The user changes nosepieces with a small wrench that lives on the rivet gun, one per tool and 50,000 a year.

The nosepieces have hexagon heads, 10 mm across flats and 5.5 mm high. An 18° cone on top cuts their corners down by 0.7 mm. Spare ones stand in a row on a flat steel face, 26 mm apart, so the wrench must turn one while its handle passes over the next. Fingers press with up to 50 N near the handle's end.

For storage, the handle slides into a slot in a soft rubber-like grip and stays there by friction alone. The slot is about 35 mm deep and narrows to 7.4 × 1.2 mm. It is open at its far end, where the handle may stand out by up to 15 mm. The turning end stays outside, and fingers must be able to take hold of it. Expect damp garages and no care.

A flat stamping is cheap and slides into a slot, so the wrench is 1.5 mm C45, pierced, cranked and cut off in a progressive die. It is then hardened and zinc plated.

The ring is 16.5 mm across with a 10.3 mm hexagon, 0.3 mm over the heads. At the hexagon's corners 2.3 mm of steel is left, about one and a half thicknesses, which pierces cleanly.

The shank is 8 mm wide, so the slot's 7.4 mm end pinches it. It reaches 63 mm from the ring's centre. With 50 N at its end, bending at the ring is about 50 × 55 / 16 mm³ = 170 MPa.

A 25° crank offsets the shank by 2.5 mm. With the ring flush with the top of a 5.5 mm head, the shank passes 1 mm above the neighbouring head, but the cut corners then meet only half the ring's thickness. Pushed on 0.7 mm further, the whole ring bears and the shank still clears by about 0.3 mm; a flat wrench would strike the neighbour. The shank's end is rounded to enter the slot.

CAD program (FreeCAD, mm):

```python
"""Wrench."""

from math import cos, radians, sin, tan
import FreeCAD as App
import Part
from FreeCAD import Vector

hex_af = 10
wrench_t, ring_d, ring_play, shank_w, shank_len = 1.5, 16.5, 0.3, 8, 63  # thickness, ring's diameter, hexagon's play, shank's width and its reach from the ring's centre
crank_at, crank_h, crank_angle, crank_r = 9, 2.5, 25, 2.5


def wrench_outline(length=shank_len):
    height = 2 * crank_h
    ring = Part.makeCylinder(ring_d / 2, 2 * height, Vector(0, 0, -height))
    shank = Part.makeBox(length, shank_w, 2 * height, Vector(0, -shank_w / 2, -height))
    outline = ring.fuse(shank).removeSplitter()
    upright = [
        e for e in outline.Edges
        if isinstance(e.Curve, Part.Line) and abs(e.tangentAt(e.FirstParameter).z) > 0.99
    ]
    return outline.makeFillet(2, upright)


def edges_at(shape, points):
    return [
        min(shape.Edges, key=lambda e: e.CenterOfMass.distanceToPoint(Vector(x, 0, z)))
        for x, z in points
    ]


knee = crank_at + crank_h / tan(radians(crank_angle))
half_t = wrench_t / 2
miter = half_t * tan(radians(crank_angle / 2))

# corners on the inside and on the outside of the two bends
inner = [(crank_at - miter, -crank_h + half_t), (knee + miter, -half_t)]
outer = [(crank_at + miter, -crank_h - half_t), (knee - miter, half_t)]

profile = [
    (-ring_d, -crank_h - half_t),
    outer[0],
    inner[1],
    (shank_len + 1, -half_t),
    (shank_len + 1, half_t),
    outer[1],
    inner[0],
    (-ring_d, -crank_h + half_t),
]
wire = Part.makePolygon([Vector(x, -ring_d, z) for x, z in profile + profile[:1]])
strip = Part.Face(wire).extrude(Vector(0, 2 * ring_d, 0))
strip = strip.makeFillet(crank_r, edges_at(strip, inner))
strip = strip.makeFillet(crank_r + wrench_t, edges_at(strip, outer))

hex_r = (hex_af + ring_play) / cos(radians(30)) / 2
corners = [
    Vector(hex_r * cos(radians(a)), hex_r * sin(radians(a)), -2 * crank_h)
    for a in range(30, 390, 60)
]
hexagon = Part.Face(Part.makePolygon(corners + corners[:1])).extrude(Vector(0, 0, 4 * crank_h))

result = strip.common(wrench_outline()).cut(hexagon)
Part.show(result)
```
